Inside the foam tail of a small plane, this part joins the roots of two V-tail panels so that their bending passes across and not into the foam. The datum is the point on the centre line where the panels' spars would meet. From each side a round plastic sleeve comes in at 35 degrees above level, 7.1 mm thick at 22 mm from the datum and 6.8 mm at its end, 5.8 mm from it. A 3 mm carbon rod passes lengthwise 17.7 mm above the datum, sloping 5.9 degrees down toward the rear. Each panel can lift 5 N, centred 145 mm out. The foam's outside is 27 mm away to each side and above, and cables pass 10 mm below. The aircraft is built 4,000 times a year.

When both panels lift, each brings 5 N × 145 mm = 0.73 N m to the middle, and the two moments cancel inside this part. Birch plywood is light, glues well and needs no mould. A laser cuts the outline from 12 mm sheet, and the holes are then drilled in a jig, because two run within the sheet's thickness and one slopes through it.

The outline has eight sides and is 43.5 mm wide and 26 mm high. At the centre its section modulus is 12 × 26² / 6 = 1,350 mm³, or about 1,000 with the rod's hole taken out, so the wood sees about 0.7 MPa.

Each end face is 13 mm high round a 7.2 mm bore, which leaves 2.9 mm of wood above and below and 2.4 mm in front and behind. The bores are 17 mm deep, so the sleeves don't bottom, and about 4 mm of wood stays between them. The rod's hole is 3.1 mm and runs right through at the rod's slope, with at least 2 mm of wood over it.

The model, in CadQuery:

```python
"""Tail yoke. x runs to the aircraft's right, y up and z aft from the front face; the datum where the spars would meet is at (0, 0, 6)."""

import math

import cadquery as cq

LEFT, RIGHT = 1, -1
SIDES = (LEFT, RIGHT)
STIFFENER_D = 3
STIFFENER_X, STIFFENER_Z, STIFFENER_ANGLE = 634, 97, 95.9
TAIL_ANGLE, TAIL_Z = 35, 51
TAIL_SPAR_X = 908
YOKE_T, YOKE_END, YOKE_ARM, YOKE_FOOT, YOKE_TOP = 12, 22, 6.5, (14, -4), (5, 22)  # it joins the two sleeves and the upper stiffener
YOKE_BORE, YOKE_DEPTH = 7.2, 17
GLUE_GAP = 0.1

COS, SIN = math.cos(math.radians(TAIL_ANGLE)), math.sin(math.radians(TAIL_ANGLE))


def peg(plane, diameter, depth):
    return cq.Workplane(plane).workplane(offset=-1).circle(diameter / 2).extrude(depth + 1)


def yoke_outline():
    """Seen from the front, round the point where the tail's spars would meet."""
    ends = [(YOKE_END * COS - side * YOKE_ARM * SIN, YOKE_END * SIN + side * YOKE_ARM * COS) for side in (-1, 1)]
    half = [YOKE_FOOT, *ends, YOKE_TOP]
    return [*half, *((-x, y) for x, y in half[::-1])]


def yoke_bores():
    """Mouth, diameter and depth of the holes for the two sleeves and the upper stiffener."""
    sleeves = [cq.Plane(origin=(-side * YOKE_END * COS, YOKE_END * SIN, YOKE_T / 2), xDir=(0, 0, 1),
                        normal=(side * COS, -SIN, 0)) for side in SIDES]
    front = TAIL_SPAR_X - YOKE_T / 2
    ahead = front - 1 - STIFFENER_X
    dy, dz = math.cos(math.radians(STIFFENER_ANGLE)), math.sin(math.radians(STIFFENER_ANGLE))
    stiffener = cq.Plane(origin=(0, STIFFENER_Z - TAIL_Z + ahead * dy, STIFFENER_X - front + ahead * dz),
                         xDir=(1, 0, 0), normal=(0, dy, dz))
    return [*((mouth, YOKE_BORE, YOKE_DEPTH) for mouth in sleeves),
            (stiffener, STIFFENER_D + GLUE_GAP, YOKE_T + 5)]


yoke = cq.Workplane("XY").polyline(yoke_outline()).close().extrude(YOKE_T)
for mouth, diameter, depth in yoke_bores():
    yoke = yoke.cut(peg(mouth, diameter, depth))

result = yoke
```
